An 11 kg battery, 300 mm long, 180 wide and 168 high, with its edges rounded to 5 mm, lies in a patrol robot under a steel hold-down strap. The strap is 60 mm wide, runs along the middle of the battery's top, and leaves a gap of 3 mm there once it is screwed down. This part fills the gap, so that the battery can't rattle when the wheels drop off an edge, and the strap doesn't chafe its case. It stays dry apart from damp air. Sixty a year.

A part that must take up the battery's height tolerance and stay pressed has to be thicker than its gap and soft. It is foam, 4 mm thick, squeezed to 3 as the strap's screws draw down.

It is as wide as the strap, 60 mm, since anything wider would carry nothing. At 240 mm long it stops 30 mm short of each end of the battery, clear of the rounded edges and of the strap's bends. That still spreads the hold over about 144 cm².

The outline is a plain rectangle with 5 mm corners, which give no sharp tip to peel once the pad is glued under the strap. At this volume a laser cuts it straight from sheet, without a die.

The part in FreeCAD (millimetres):

```python
"""Battery pad."""

import FreeCAD as App
import Part
from FreeCAD import Vector

STRAP_W = 60
STRAP_PAD = (4, 3)  # cut and squeezed thickness


def oblong(x0, x1, y0, y1, r, thick):
    box = Part.makeBox(x1 - x0, y1 - y0, thick, Vector(x0, y0, 0))
    corners = [e for e in box.Edges if e.BoundBox.ZLength > thick / 2]
    return box.makeFillet(r, corners)


def battery_pad():
    return oblong(-120, 120, -STRAP_W / 2, STRAP_W / 2, 5, STRAP_PAD[0])


result = battery_pad()
Part.show(result)
```
